Under the rear of a refrigerator, one cross-member carries the compressor and stands between cabinet and floor. Datum: centreline, cabinet front face, floor.

- Side walls: their bottom flanges, from ±260.5 to ±298.5 mm, rest on the part 12 mm above the floor. Screws of 4.2 mm come down at ±280 mm, 365 and 465 mm back.
- Glides below, made to suit your thickness: screwed on at ±276 mm, 420 mm back.
- Compressor: 6.5 kg, on four M6 studs in a 170 × 70 mm pattern centred at −10 mm, 415 mm back.
- Electrical box: 3.5 mm tapping screws at (116, 368) and (244, 456); M4 earth stud at (190, 456).
- Room: from 325 to 490 mm back.

Each rear corner of the loaded cabinet puts about 390 N on its end. The place is warm, and sometimes damp. 12,000 a year.

Only about 10 mm of air lies under this part, so sag matters more than strength. A flat 2 mm strip, 141 mm wide, would sag about 10 mm under the compressor and touch the floor. Folding up a 14 mm lip along each edge raises its second moment from 94 to about 2,700 mm⁴, and the sag falls to about 0.4 mm.

The lips stop at ±258 mm, 2.5 mm short of the side walls' flanges. Beyond them the ends run out flat to ±297.5 mm, so the walls' flanges rest on them above the glides. A corner's 390 N, 22 mm from the glide's centre, gives 390 × 22 / 86 = 100 MPa if the end's full width of 129 mm works.

It is stamped from galvanised sheet, which needs no paint in the damp and leaves bare metal for the earth stud. Holes of 6 and 4 mm take self-clinching studs, so nothing has to be held from below. Holes of 3.4 and 2.8 mm take the tapping screws.

The model, in FreeCAD:

```python
"""Compressor rail. The side walls stand on its flat ends. z = 0 is its underside, 10 mm above the floor."""

import FreeCAD as App
import Part
from FreeCAD import Vector

HALF = 298.5
GLIDE_X, GLIDE_YS = 276, (120, 420)
RAIL_SCREW_X, RAIL_SCREW_YS = 280, (365, 465)
RAIL_T, RAIL_HALF, RAIL_LIP_HALF, RAIL_YS = 2, HALF - 1, 258, (345, 486)
COMPRESSOR = (-10, 415)
MOUNTS = [(x, y) for x in (-85, 85) for y in (-35, 35)]  # the 170 x 70 foot pattern of small hermetic compressors
BOX = (182, 416)
BOX_SCREWS = [(-66, -48), (62, 40)]
EARTH = (8, 40)


def both(half):
    """A symmetric outline from its right half."""
    return half + [(-p[0], *p[1:]) for p in reversed(half)]


def discs(d, places):
    """Drills through the rail's floor."""
    return [Part.makeCylinder(d / 2, RAIL_T + 2, Vector(x, y, -1)) for x, y in places]


def trough(y0, y1, z0, r):
    """A block as long as the lips, with its two long bottom edges rounded."""
    block = Part.makeBox(2 * RAIL_LIP_HALF, y1 - y0, 14, Vector(-RAIL_LIP_HALF, y0, z0))
    edges = [e for e in block.Edges if abs(e.CenterOfMass.x) < 1e-6 and abs(e.CenterOfMass.z - z0) < 1e-6]
    return block.makeFillet(r, edges)


y0, y1 = RAIL_YS
holes = discs(6, [(COMPRESSOR[0] + x, COMPRESSOR[1] + y) for x, y in MOUNTS]) + discs(4, [(BOX[0] + EARTH[0], BOX[1] + EARTH[1])])
holes += discs(3.4, both([(RAIL_SCREW_X, y) for y in RAIL_SCREW_YS] + [(GLIDE_X, GLIDE_YS[1])])) + discs(2.8, [(BOX[0] + x, BOX[1] + y) for x, y in BOX_SCREWS])

# Folded channel: inner bend radius RAIL_T, outer 2 * RAIL_T
channel = trough(y0, y1, 0, 2 * RAIL_T).cut(trough(y0 + RAIL_T, y1 - RAIL_T, RAIL_T, RAIL_T))

# Floor plate, running out past the lips to the flat ends
plate = Part.makeBox(2 * RAIL_HALF, y1 - y0 - 12, RAIL_T, Vector(-RAIL_HALF, y0 + 6, 0))
plate = plate.makeFillet(3, [e for e in plate.Edges if abs(e.CenterOfMass.z - RAIL_T / 2) < 1e-6])

result = channel.fuse(plate).removeSplitter().cut(holes)
Part.show(result)
```
